A drone's battery stands upright in an open-topped bay, and this part is what it stands on. Taking the middle of the bay as datum, the battery's base is 110 x 173 mm and the bay's sheet walls measure 126 x 206 mm outside. Four plastic corner posts end level with the walls' lower edges; each takes a 3.5 mm thread-forming screw from below, at ±54 mm and ±94 mm. The battery weighs 6.3 kg, and at full thrust with an empty spray tank it presses down with about 220 N. Rain and spilled liquid must run out. We need 400 a year.

The load is modest and everything meets at one level, so a flat plate is enough: 2 mm 5052-H32, laser cut and anodised, with no bends. At 126 x 206 mm it covers the lower edges of the walls and closes the bay flush with their outside. The corners are rounded to 3 mm.

Two windows of 80 x 60 mm remove over a third of the plate, but they drain the bay only while the battery is out. They leave a 20 mm bar across the middle, and the battery's long sides overlap the solid border by 15 mm each, so it is carried at its edges and its centre. Its base covers both windows, and with these alone liquid would stay in the gaps round it, 6 mm wide along its long sides and 14.5 mm at its ends. So the plate has a 5 x 20 mm slot beside the middle of each of the battery's four sides, running along that side: centred 58 mm from the middle of the bay at the long sides, and 94 mm at the ends. Outside the slots at the long sides 2.5 mm of plate remains, still more than its thickness.

Four 4 mm holes take the screws into the posts. The screws carry the whole battery, since nothing supports the plate from below: 220 / 4 = 55 N of pull on each.

The part in FreeCAD (millimetres):

```python
"""Bay floor."""

import FreeCAD as App
import Part
from FreeCAD import Vector


def grid(xs, ys):
    return [(x, y) for x in xs for y in ys]


def pm(value):
    return value, -value


CROSS_X = (-84, 104, 238)
CROSS_T = 8
SHEET_T = 2  # thickness of this plate and of the bay's walls
BAY_HALF = ((CROSS_X[2] - CROSS_X[1] - CROSS_T) / 2 - SHEET_T, 101)  # inside the walls
POST = 14
POSTS = grid(pm(BAY_HALF[0] - POST / 2), pm(BAY_HALF[1] - POST / 2))
DRAIN = (20, 5)  # length and width of the slots that drain the gaps round the battery
DRAIN_X, DRAIN_Y = 58, 94  # their middles, at its long sides and at its ends


def rounded_plate(length, width, radius):
    box = Part.makeBox(length, width, SHEET_T, Vector(-length / 2, -width / 2, -SHEET_T))
    corners = [e for e in box.Edges if e.BoundBox.ZLength > SHEET_T / 2]
    return box.makeFillet(radius, corners)


def slot_plate(length, width):
    r = width / 2
    a = length / 2 - r
    z = -SHEET_T
    wire = Part.Wire([
        Part.LineSegment(Vector(-a, -r, z), Vector(a, -r, z)).toShape(),
        Part.Arc(Vector(a, -r, z), Vector(a + r, 0, z), Vector(a, r, z)).toShape(),
        Part.LineSegment(Vector(a, r, z), Vector(-a, r, z)).toShape(),
        Part.Arc(Vector(-a, r, z), Vector(-a - r, 0, z), Vector(-a, -r, z)).toShape(),
    ])
    return Part.Face(wire).extrude(Vector(0, 0, SHEET_T))


plate = rounded_plate(2 * (BAY_HALF[0] + SHEET_T), 2 * (BAY_HALF[1] + SHEET_T), 3)

window = rounded_plate(80, 60, 10)
drain = slot_plate(*DRAIN)
side_drain = drain.rotated(Vector(0, 0, 0), Vector(0, 0, 1), 90)

cuts = [window.translated(Vector(x, y, 0)) for x, y in grid([0], pm(40))]
cuts += [Part.makeCylinder(2, SHEET_T, Vector(x, y, -SHEET_T)) for x, y in POSTS]
cuts += [side_drain.translated(Vector(x, y, 0)) for x, y in grid(pm(DRAIN_X), [0])]
cuts += [drain.translated(Vector(x, y, 0)) for x, y in grid([0], pm(DRAIN_Y))]

result = plate.cut(cuts)
Part.show(result)
```
